Four of these hang a drone's liquid tank from its landing legs. The datum is a point on the axis of a 25 mm carbon leg with a 1.5 mm wall, whose top leans 21° inward. The tank's M6 hanger pillar stands upright, 33 mm inboard of that point, and its top face lies 16.1 mm below it. On the outboard side a flat bar, 4.76 mm thick and 19 mm wide, ties this leg to its neighbour with two M4 x 12 screws, 5 mm above and below the datum along the leg. The leg has a 4.2 mm hole behind each. A hard landing with the load surged forward pulls down with 520 N. Spray liquid runs over it, and 400 are made a year.

The load hangs beside a leaning tube, so the piece is a collar with a level tab, milled in one from 6061-T6 and anodised.

The collar is 34 mm long and 34 mm wide, with a 25.2 mm bore that slides along the leg. Its outer wall is 4.4 mm thick and tapped M4. The bar's screws reach 7.2 mm past the bar, through that wall and into the leg's holes, so the same two screws hold the bar and pin the collar against sliding.

The tab is 6 mm thick and 34 mm wide, with a 6.6 mm hole. From the hole to the collar is 18.7 mm, so 520 N makes 9.7 N m; over 204 mm³ that is 48 N/mm². A 5 mm fillet eases the corner above the tab and still leaves room for the screw's head.

The model, in OpenSCAD:

```openscad
// Tank clamp. A collar on the leg, with a level tab that the tank hangs from.
//
// Origin on the datum; z runs up along the leaning leg, and x outward, square to it.

$fn = 96;
eps = 0.01;

LEAD_IN = 0.5;
BLEND_R = 5;
GEAR_D = 25;
SKID_X = 344;
SKID_Z = 18;
LEG_LEAN = 21;
CLAMP_AT = 360;
CLAMP_L = 34;
CLAMP_W = 34;
CLAMP_SCREW = 5;
CLAMP_PLAY = 0.2;
TAB_T = 6;
LEDGE_Z = 338;
HANGER_X = 182;
M6_CLEARANCE = 6.6;

// A place in the level frame, as seen from a leg.
function level(x, z) = [
    x * cos(LEG_LEAN) + z * sin(LEG_LEAN),
    z * cos(LEG_LEAN) - x * sin(LEG_LEAN)
];

CLAMP_X = SKID_X - CLAMP_AT * sin(LEG_LEAN);
CLAMP_Z = SKID_Z + CLAMP_AT * cos(LEG_LEAN);
TAB_HOLE = level(HANGER_X - CLAMP_X, LEDGE_Z + TAB_T - CLAMP_Z);

w = CLAMP_W / 2;
half = CLAMP_L / 2;
tip = HANGER_X - CLAMP_X - 8;
low = LEDGE_Z - CLAMP_Z;

// Bevels the mouth of a bore at 45 degrees.
module countersink(d, size) {
    translate([0, 0, -2 * size])
        cylinder(h = 2 * size + eps, r1 = d / 2 - size, r2 = d / 2 + size + eps);
}

module profile() {
    root = [-w, (low + TAB_T + w * sin(LEG_LEAN)) / cos(LEG_LEAN)];
    heel = [(low + half * cos(LEG_LEAN)) / sin(LEG_LEAN), -half];

    // Blends the inner corner, where the tab meets the collar.
    offset(r = -BLEND_R) offset(delta = BLEND_R)
        polygon([
            [w, -half], [w, half], [-w, half], root,
            level(tip, low + TAB_T), level(tip, low), heel
        ]);
}

module clamp() {
    difference() {
        rotate([90, 0, 0])
            linear_extrude(height = CLAMP_W, center = true)
                profile();

        cylinder(h = 2 * CLAMP_L, d = GEAR_D + CLAMP_PLAY, center = true);
        translate([0, 0, half])
            countersink(GEAR_D, LEAD_IN);

        for (s = [1, -1])
            translate([0, 0, s * CLAMP_SCREW])
                rotate([0, 90, 0])
                    cylinder(h = w + eps, d = 4);

        translate([TAB_HOLE[0], 0, TAB_HOLE[1]])
            rotate([0, LEG_LEAN, 0])
                translate([0, 0, -TAB_T - eps])
                    cylinder(h = TAB_T + 2 * eps, d = M6_CLEARANCE);
    }
}

clamp();
```
